Three small solenoid valves lie side by side in a console, and one part must hold them all down. Datum: the middle of the centre coil's top face; x across the coils, y along them, z up.
- Coils: 16 wide, 22 long, 20 apart, upper edges rounded 1.5. Each valve weighs about 22 g and is tugged by soft tubes.
- Each coil has a foam pad on top, 14 × 10 and 3 thick when free.
- Two bosses at x ±34, tops at z 2, take 2.9 × 9.5 screws.
- Terminals stand up at y −9, and air barbs 5 across at y 17; both stay free.
- The outer coils must not slide sideways.
- Yearly need: 10,000.

A bar across all three coils needs only two screws. It is 12 mm wide, which keeps it clear of the terminals 9 mm from its centreline, and 80 mm long over its round ends.

Seated on the bosses, the bar's underside is 2 mm above the coils. The 3 mm pads are squeezed into that gap and take up differences in coil height. Their push would bow a plain 2.5 mm strip over the 68 mm span, so two ribs 3 mm high run along its back. They stop 6 mm short of the screw centres to leave room for the heads.

Four teeth reach 3 mm down beside the outer coils, one on each side, with 0.1 to 0.2 mm of play. The centre coil has no teeth and relies on its pad.

ABS, injection moulded, gives bar, ribs and teeth in one shot, all drawn in one direction.

CAD program (CadQuery, mm):

```python
"""Valve clamp. A bar over the three coils, with teeth on both sides of each outer coil and two ribs along its back.

z = 0 is the bar's underside, 2 mm above the brief's datum; x and y are the brief's.
"""

import cadquery as cq

DRAFT = 1
SCREW_HOLE = 3.3
SOLENOID_PITCH = 20
COIL_W = 16
CLAMP_T = 2.5
CLAMP_W = 12
CLAMP_SPAN = 68
PAD_GAP = 2

bar = cq.Workplane("XY").slot2D(CLAMP_SPAN + CLAMP_W, CLAMP_W).extrude(CLAMP_T, taper=DRAFT)
# the screw holes widen towards the back
holes = (
    cq.Workplane("XY")
    .rarray(CLAMP_SPAN, 1, 2, 1)
    .circle(SCREW_HOLE / 2)
    .extrude(CLAMP_T, taper=-DRAFT)
)
ribs = (
    cq.Workplane("XY", origin=(0, 0, CLAMP_T))
    .rarray(1, CLAMP_W / 2, 1, 2)
    .rect(CLAMP_SPAN - 12, 1.5)
    .extrude(3, taper=DRAFT)
)
# drawn upwards, then mirrored to hang below the bar
teeth = (
    cq.Workplane("XY")
    .pushPoints([(k * SOLENOID_PITCH + side * (COIL_W / 2 + 0.8), 0) for k, side in ((-1, -1), (-1, 1), (1, -1), (1, 1))])
    .rect(1.4, CLAMP_W - 2)
    .extrude(3 + PAD_GAP, taper=DRAFT)
    .mirror("XY")
)

result = bar.cut(holes).union(ribs).union(teeth)
```
